- Forms the top and both sides of a connector box behind a robot's base.
- Datum: the base's upright axis and the floor.
- The base is a rough-cast neck of radius 149.5 above z = 148. Below that it widens to radius 175 at z = 20, the top of its foot, which reaches out under the hood. Keep about 4 mm away.
- Inside stand two upright plates and a floor, all 208.2 mm wide. The rear plate ends 312 mm behind the axis, the front one starts 178 behind it, and the floor's underside is at z = 23.
- The hood should close the gap forward to the neck.
- A stop screw sweeps overhead at z = 185. The base's fixed stop juts out over the hood too, and its washers reach down to z = 183.5.
- Far side: an opening for a hand, centred 245 behind the axis at z = 102. Its lid is held by four M4 press nuts at (±44, ±61), in Ø5.4 holes.
- IP40; 800 a year.

One sheet can make all three walls: a flat top with both sides folded down. I use 1.9 mm DC01, laser-cut and bent twice with a 2 mm inside radius. It is then welded to the inner plates.

The inside width of 208.2 mm is that of the plates, without play, so the sides are clamped against them for welding. The top lies at z = 181, which leaves 4 mm under the stop screw and 2.5 mm under the washers of the fixed stop.

The front edge follows the base. On top it is an arc of radius 153.5, 4 mm off the neck. The sides slope forward from 153 mm behind the axis at the bottom to 118 at z = 148, and so follow the cone. They stand 6 to 8 mm off the cone and neck, and 10 at the bottom edge: clear of them, but with a wider gap than on top. That edge is level with the floor's underside, and lies only 3 mm above the foot. All of this is cut in the flat.

The hatch is 106 × 102 mm with 8 mm corners. The nut holes lie 61 mm above and below its centre. That leaves 7.3 mm of sheet between hole and opening, so the nuts press into sound metal.

The part in build123d (millimetres):

```python
"""Box hood."""

import math
from build123d import *

def along_y(y, x=0, z=0, way=-1):
    """A face square to y. If it looks toward -y, its own x and y are the piece's x and z."""
    return Plane((x, y, z), (1, 0, 0), (0, way, 0))


def along_x(x, y=0, z=0, way=1):
    """A face square to x; its own y is the piece's z."""
    return Plane((x, y, z), (0, way, 0), (way, 0, 0))


def corners(x, y):
    return [(x, y), (-x, y), (-x, -y), (x, -y)]


CONE_TOP = 148
BOX_BACK, BOX_HALF, BOX_LOW, BOX_HIGH, BOX_SHEET, BEND_R = -312, 106, 23, 181, 1.9, 2
BOX_Z = (BOX_LOW + BOX_HIGH) / 2
BOX_FRONT = [(-153, BOX_LOW), (-146, 30), (-118, CONE_TOP), (-118, BOX_HIGH)]  # front edge of the sides, as x and z: 6 to 8 from the raw cone and neck, 10 at the bottom
HATCH_FACE = along_y(BOX_HALF, -245, BOX_Z, 1)
HATCH = (106, 102)
HATCH_SCREWS = corners(44, 61)
CLINCH_HOLE = 5.4


def turned(profile, on=Plane.XY):
    """A profile of (radius, height) revolved about a face's normal."""
    with BuildPart() as part:
        with BuildSketch(Plane(on.origin, on.x_dir, -on.y_dir)):
            Polygon(*profile, align=None)
        revolve(axis=Axis(on.origin, on.z_dir))
    return part.part


def rod(d, low, high, on=Plane.XY, bore=0):
    return turned([(bore / 2, low), (d / 2, low), (d / 2, high), (bore / 2, high)], on)


def left_of(line, gap):
    """The line that runs beside another, so far to its left."""
    points = [Vector(p) for p in line]
    lefts = [(b - a).normalized().rotate(Axis.Z, 90) for a, b in zip(points, points[1:])]
    return [p + (a + b) * (gap / (1 + a.dot(b))) for p, a, b in zip(points, lefts[:1] + lefts, lefts + lefts[-1:])]


def folded(inside, thick):
    """The section of a bent sheet: the metal lies left of the line, and every bend has BEND_R inside."""
    points, outside = [Vector(p) for p in inside], left_of(inside, thick)
    ways = [b - a for a, b in zip(points, points[1:])]
    with BuildSketch() as sketch:
        Polygon(*points, *outside[::-1], align=None)
        for k in range(1, len(points) - 1):
            tight, wide = (points[k], outside[k]) if ways[k - 1].cross(ways[k]).Z < 0 else (outside[k], points[k])
            fillet(sketch.vertices().sort_by_distance(tight)[0], BEND_R)
            fillet(sketch.vertices().sort_by_distance(wide)[0], BEND_R + thick)
    return sketch.face()


BOX_INNER = (2 * (BOX_HALF - BOX_SHEET), BOX_HIGH - BOX_LOW - 2 * BOX_SHEET)
HOOD_FLAT = BOX_HALF - BOX_SHEET - BEND_R - 4  # half the width over which the hood's top follows the base


def hatch_holes():
    with BuildSketch() as sketch:
        RectangleRounded(*HATCH, 8)
        with Locations(*HATCH_SCREWS):
            Circle(CLINCH_HOLE / 2)
    return sketch.sketch


half, top = BOX_INNER[0] / 2, BOX_HIGH - BOX_SHEET
with BuildPart() as part:
    extrude(along_x(BOX_BACK) * folded([(-half, BOX_LOW), (-half, top), (half, top), (half, BOX_LOW)], BOX_SHEET), BOX_FRONT[-1][0] - BOX_BACK, dir=(1, 0, 0))
    with BuildSketch(Plane.XZ):
        Polygon((0, BOX_LOW), (0, BOX_FRONT[-2][1]), *BOX_FRONT[-2::-1], align=None)
    extrude(amount=BOX_HALF, both=True, mode=Mode.SUBTRACT)
    add(rod(2 * math.hypot(BOX_FRONT[-1][0], HOOD_FLAT), top - 1, BOX_HIGH + 1), mode=Mode.SUBTRACT)
    with BuildSketch(HATCH_FACE):
        add(hatch_holes())
    extrude(amount=-BOX_SHEET, mode=Mode.SUBTRACT)

result = part.part
```
